Please design the fixed slab of an air bearing stage; 30 a year, for a clean room. Datum: its centre, on the granite table.

A moving frame, 130 mm wide along x and 200 at the slab's edges, closes round the slab with 10 µm films. Its faces run on the slab at heights 49 and 20 and on edges 382 apart in y. It travels ±105 in x and passes underneath. A carriage on the top face reaches x ±208, y ±185. Together they weigh 29 kg.

From below, the slab takes:
- a magnet track, 300 x 51, seated at height 34.5, edge at y 11, four M4 at x ±45 and ±135, y −35
- room for a coil up to height 36 and a scale reaching y 41.7
- M5 bumper screws at (±179.5, ±178)
- a connector box, two M6 at x −205, y 153 and 184

On top, a stay needs two M4 at x −218, y 173.5 and 185.5, and the shipping locks need four M5 at x ±215, y ±25. Six M6 screws at x ±212.5, y 0 and ±125 hold everything to the table.

The top, underside and long edges are all bearing faces, so the base is one milled piece of 6061-T6, ground, with 80 µm of hard anodising ground again.

At 450 x 382 mm it extends 17 and 6 mm beyond the carriage at its stops. The slab is 29 mm thick, which the frame sets. The track pocket is 14.5 mm deep, and the lane for coil and scale 17.5, leaving 14.5 and 11.5 mm above them. As a plain beam between feet 380 mm apart, with the pocket taken off, it sags 285 × 380³ / (48 × 69,000 × 683,000) = 7 µm under the moving weight. Bolted feet reduce that.

The two feet are 35 mm wide, and their inner faces at x ±190 clear the frame by 20 mm at its stops. They are 290 mm long, enough for the outer M6 screws, and end short of the corners, where the bumpers and connector box attach.

CAD program (CadQuery, mm):

```python
"""Base."""

import cadquery as cq

FILM = 0.01  # air between bearing faces, whose sizes are the finished ones: they are ground and matched after hard anodising
XY_STOP = 105  # hard stops, 5 beyond the travel of 200 x 200
HEADER_H = 24
TRACK_W = 51
TRACK_H = 21
SPACER_W = 10
TRACK_SCREWS = (-135, -45, 45, 135)
MOTOR_EDGE = 11  # the track's open edge, from the middle of beam and base
HEAD_FACE = 38
SCALE_T = 1.5
RIDE_HEIGHT = 2.2
BUMPER_D = 19
BASE_L, BASE_W, BASE_H = 450, 382, 49
FOOT_W, FOOT_L, FOOT_H = 35, 290, 20
MOUNT_X = 212.5
MOUNT_Y = 125
LOCK_X, LOCK_Y = 215, 25
BOX_SCREW_X, BOX_SCREW_YS = -205, (153, 184)
BASE_BUMPER_Y = 178
POCKET_L, LANE_L, POCKET_R = 310, 344, 6.5  # motor pockets
POCKET_BACK, POCKET_FRONT = MOTOR_EDGE - TRACK_W - 2, HEAD_FACE + RIDE_HEIGHT + SCALE_T
LANE_PLAY = 1.5
BEAM_W = 130
BRIDGE_H, BRIDGE_WEB = 19, 11
STAY_W = 14
STAY_L = 23
STAY_SCREW = 6
STAY_X, STAY_Y = (STAY_W - BASE_L) / 2, (BASE_W - STAY_L) / 2
Z_BRIDGE = FOOT_H - FILM - BRIDGE_H
Z_Y_MOTOR = Z_BRIDGE + BRIDGE_WEB + HEADER_H / 2
PITCH = {3: 0.5, 4: 0.7, 5: 0.8, 6: 1, 8: 1.25, 10: 1.5}
TAP_DRILL = {3: 2.5, 4: 3.3, 5: 4.2, 6: 5, 8: 6.8, 10: 8.5}
CLEARANCE = {3: 3.4, 4: 4.5, 5: 5.5, 6: 6.6}
COUNTERBORE = {3: (6, 3.2), 4: (8, 4.3), 5: (9.5, 5.5), 6: (11, 6.5)}


class Holes:
    """A pattern of like holes. Each mouth is a point and the way in; the first reach of the hole is tapped, counterbored or reamed to size."""

    def __init__(self, mouths, drill, depth, size, reach):
        self.mouths = mouths
        self.drill = drill
        self.depth = depth
        self.size = size
        self.reach = reach


def tapped(mouths, m, reach):
    return Holes(mouths, TAP_DRILL[m], reach + 3 * PITCH[m], m, reach)


def sunk(mouths, m, depth):
    return Holes(mouths, CLEARANCE[m], depth, *COUNTERBORE[m])


def both(*values):
    return [side * v for side in (-1, 1) for v in values]


def grid(xs, ys):
    return [(x, y) for x in xs for y in ys]


def down(z, points):
    return [((x, y, z), (0, 0, -1)) for x, y in points]


def up(z, points):
    return [((x, y, z), (0, 0, 1)) for x, y in points]


def cut_holes(body, table):
    """Cuts a table of holes into the body."""
    for holes in table.values():
        for point, way in holes.mouths:
            mouth = cq.Workplane(cq.Plane(origin=point, xDir=(1, 0, 0), normal=way))
            body = body.cut(mouth.circle(holes.size / 2).extrude(holes.reach))
            body = body.cut(mouth.circle(holes.drill / 2).extrude(holes.depth, combine=False))
    return body


def pocket(length, y0, y1, top):
    """A round-cornered pocket between limits, from the underside of the plate up to top."""
    return (
        cq.Workplane("XY", origin=(0, (y0 + y1) / 2, FOOT_H))
        .box(length, y1 - y0, top - FOOT_H, centered=(True, True, False))
        .edges("|Z")
        .fillet(POCKET_R)
    )


TRACK_SCREW_ACROSS = MOTOR_EDGE - TRACK_W + SPACER_W / 2
BUMPER_AT = XY_STOP + BUMPER_D / 2
BASE_TRACK_SEAT, BASE_LANE = Z_Y_MOTOR + TRACK_H / 2, Z_Y_MOTOR + HEADER_H / 2 + LANE_PLAY
BASE_HOLES = {
    "mounting screws": sunk(down(BASE_H, grid(both(MOUNT_X), (-MOUNT_Y, 0, MOUNT_Y))), 6, BASE_H),
    "shipping lock screws": tapped(down(BASE_H, grid(both(LOCK_X), both(LOCK_Y))), 5, 10),
    "switch stay screws": tapped(down(BASE_H, [(STAY_X, STAY_Y + y) for y in both(STAY_SCREW)]), 4, 10.5),
    "connector box screws": tapped(up(FOOT_H, grid([BOX_SCREW_X], BOX_SCREW_YS)), 6, 12),
    "bumper screws": tapped(up(FOOT_H, grid(both(BEAM_W / 2 + BUMPER_AT), both(BASE_BUMPER_Y))), 5, 9),
    "track screws": tapped(up(BASE_TRACK_SEAT, grid(TRACK_SCREWS, [TRACK_SCREW_ACROSS])), 4, 9.5),
}

feet = cq.Workplane("XY").rarray(BASE_L - FOOT_W, 1, 2, 1).rect(FOOT_W, FOOT_L).extrude(FOOT_H)
base = (
    cq.Workplane("XY", origin=(0, 0, FOOT_H))
    .rect(BASE_L, BASE_W)
    .extrude(BASE_H - FOOT_H)
    .union(feet)
    .cut(pocket(POCKET_L, POCKET_BACK, POCKET_FRONT, BASE_TRACK_SEAT))  # seat of the Y track
    .cut(pocket(LANE_L, MOTOR_EDGE - 1, POCKET_FRONT, BASE_LANE))  # lane of coil and read head
)

result = cut_holes(base, BASE_HOLES)
```
